To set a robot's base axis to zero, the fitter turns the arm until a mark on it faces a fixed point, then locks the position with a loose Ø4 gauge pin. Please design that mark.

Heights count from the fixed base plate. The pin stands upright in a hole 10 mm deep in the plate, 98 mm from the turning axis. The turning column has a flat vertical pad 88 mm from the axis, from 64 to 94 mm up, which can be tapped 11 mm deep. Below the pad, the column keeps inside 87 mm from the axis. Right outside the pin, a fixed post starts 102.5 mm from the axis and reaches 44 mm up; the mark must pass it.

There is no working load beyond a careless knock. The mark should be easy to see from a few steps away. We make 300 robots a year.

A plain bar on two dowels does this job: 28 mm wide, 70 mm long and 12 mm thick, sawn from 6061 flat stock. Bolted to the pad, its outer face lies 100 mm from the axis, so it passes the post with 2.5 mm at the middle and about 1.5 mm at its corners.

It hangs from the pad's top edge to 24 mm above the plate. A groove 4 mm wide runs up from the lower end for 37 mm, so once the column is turned into line, the pin can be tilted in over the post, stood up in the groove and let down into the plate. The groove keeps its full width up to 59 mm above the plate, so the pin may be 58 mm long at most; it then ends 4 mm above the post. The groove is 4.5 mm deep: the pin's back stands 96 mm from the axis and the groove's floor at 95.5, so only the groove's sides locate it.

Two M5 screws, 14 mm apart, sit in counterbores 5.5 mm deep, which sink their heads below the face. Two screws also keep the bar from swinging round, which one would not, but they don't hold it true. With 0.25 mm of play all round in their 5.5 mm holes, they alone would let it turn 2 degrees either way, which would shift the groove's lower end by 1.9 mm. A pin that only just reaches the groove would then set the axis's zero about 1.1 degrees wrong, and a 58 mm one wouldn't go in, as the groove would lean by 0.9 mm over the 24 mm where they meet. Even a bar that stands upright could sit 0.25 mm to either side, which would shift the zero by 0.15 degrees.

So two 4 mm dowels hold the bar true, on its middle line, 9 mm above and 9 mm below the screws. They are 16 mm long, pressed 8 mm into the pad, and end 4 mm below the bar's face. The bar's holes are reamed to F7, which leaves at most 0.02 mm of play on the dowels. Over the 18 mm between them, that lets the groove's lower end, 54 mm below the screws, shift by 0.06 mm, or 0.04 degrees of the axis. The column's designer is asked for the two holes in the pad: 4 H7, 8 mm deep, 69 and 87 mm above the plate.

The model, in FreeCAD:

```python
"""Zero pointer. The origin is the middle of its back, 59 mm above the plate and 88 mm from the turning axis; y points up and z away from the axis."""

import FreeCAD as App
import Part
from FreeCAD import Vector

CLEAR = {3: 3.4, 4: 4.5, 5: 5.5, 6: 6.6, 8: 9, 10: 11, 12: 13.5, 16: 18}
ZERO_GAUGE = 4  # each axis is zeroed with a pin or flat key of this size, laid across the joint


def pair(apart):
    return [(-apart / 2, 0), (apart / 2, 0)]


def holes(spots, d, sink=(0, 0)):
    """Like holes through the pointer. sink: a counterbore's diameter and depth."""
    cutters = []
    for x, y in spots:
        y += HOLES_Y
        cutters.append(Part.makeCylinder(d / 2, POINTER[2], Vector(x, y, 0)))
        if sink[0]:
            cutters.append(Part.makeCylinder(sink[0] / 2, sink[1], Vector(x, y, POINTER[2] - sink[1])))
    return cutters


def groove(start, end, d, depth):
    """A milled groove along y, open at its start and with a round end."""
    r, z = d / 2, POINTER[2] - depth
    a, b = Vector(-r, start, z), Vector(r, start, z)
    c, e = Vector(r, end, z), Vector(-r, end, z)
    edges = [
        Part.LineSegment(a, b).toShape(),
        Part.LineSegment(b, c).toShape(),
        Part.Arc(c, Vector(0, end + r, z), e).toShape(),
        Part.LineSegment(e, a).toShape(),
    ]
    return Part.Face(Part.Wire(edges)).extrude(Vector(0, 0, depth))


POINTER = (28, 70, 12)
HOLES_Y = POINTER[1] / 2 - 16
POINTER_HOLES = holes(pair(14), CLEAR[5], sink=(10, 5.5))
POINTER_DOWELS = holes([(0, 9), (0, -9)], 4)  # F7, for dowels 4 x 16 pressed into the pad; they hold the groove true
POINTER_GROOVE = groove(-POINTER[1] / 2 - ZERO_GAUGE, 0, ZERO_GAUGE, ZERO_GAUGE + 0.5)

pointer = Part.makeBox(*POINTER, Vector(-POINTER[0] / 2, -POINTER[1] / 2, 0))
for cutter in POINTER_HOLES + POINTER_DOWELS + [POINTER_GROOVE]:
    pointer = pointer.cut(cutter)

result = pointer.removeSplitter()
Part.show(result)
```
